An ion source reaches into a vacuum chamber through this neck, which joins the chamber's wall to the source's port flange. Distances are from the chamber's axis, which is level; the neck's axis is level too and crosses it at right angles.
- Chamber wall: a cylinder 900 mm outside, 8 mm thick, with a 324.2 mm hole for the neck.
- Flange: 318 mm bore, with a 324.2 mm socket on the chamber's side whose floor lies at 810 mm.
- The source, 293.2 mm across, slides through.
- Inside below 0.0001 Pa, with no crevice open to the vacuum; outside 0.101 MPa.
- The air also presses the source inward with 0.101 x π/4 x 318² = 8 kN.
- Ten a year, without special tooling.

For ten a year I roll the neck from 3 mm sheet and weld it along one seam. 304L suits this, since its low carbon keeps the welds sound and it can be electropolished for vacuum.

Outside it measures 324 mm, a close fit in wall and socket. Inside, 318 mm continues the flange's bore and leaves the source 12.4 mm all round.

Outside pressure could buckle a thin tube. For 3 mm the limit is about 2.6 x 193 000 x (3 / 324)^2.5 / (400 / 324) = 3.4 MPa, over thirty times the 0.101 MPa of the air. The 8 kN spread over π x 321 x 3 mm² adds under 3 MPa.

The chamber's end is cut in the flat to follow the cylinder, so the neck is 369 mm long at front and rear and 400 mm at top and bottom. It stands 1 mm proud of the chamber's inner wall. That edge feeds a weld run from inside, which closes the gap toward the vacuum.

The model, in build123d:

```python
"""Source neck. The origin lies on the chamber's axis, which runs along x; z points out along the neck, and y points up."""

from build123d import *

MIDDLE = ((0, 0),)
CUT = Mode.SUBTRACT
ISO_D = 425
ISO_T = 20
ISO_BORE = 318
ISO_TUBE = 324
SHELL_D = 900
SHELL_T = 8
BORE_D = SHELL_D - 2 * SHELL_T
SOURCE_PORT = 820
NECK_CUT = BORE_D - 2
PLANES = {"X": (Plane.YZ, 1), "Y": (Plane.XZ, -1), "Z": (Plane.XY, 1)}  # places across X are (y, z), across Y (x, z)


def across(axis, at):
    plane, sign = PLANES[axis]
    return plane.offset(sign * at)


def rod(d, a, b, at=MIDDLE, axis="Z", mode=Mode.ADD, place=Location()):
    with Locations([place * Location(across(axis, (a + b) / 2)) * Pos(u, v) for u, v in at]):
        Cylinder(d / 2, abs(b - a), mode=mode)


def drill(d, a, b, at=MIDDLE, axis="Z", place=Location()):
    rod(d, a, b, at, axis, CUT, place)


face = SOURCE_PORT

with BuildPart(mode=Mode.PRIVATE) as solid:
    rod(ISO_TUBE, 380, face - ISO_T / 2)
    drill(NECK_CUT, -ISO_D, ISO_D, axis="X")
with BuildPart() as part:
    thicken(solid.faces().sort_by(SortBy.AREA)[-1], (ISO_BORE - ISO_TUBE) / 2)

result = part.part
```
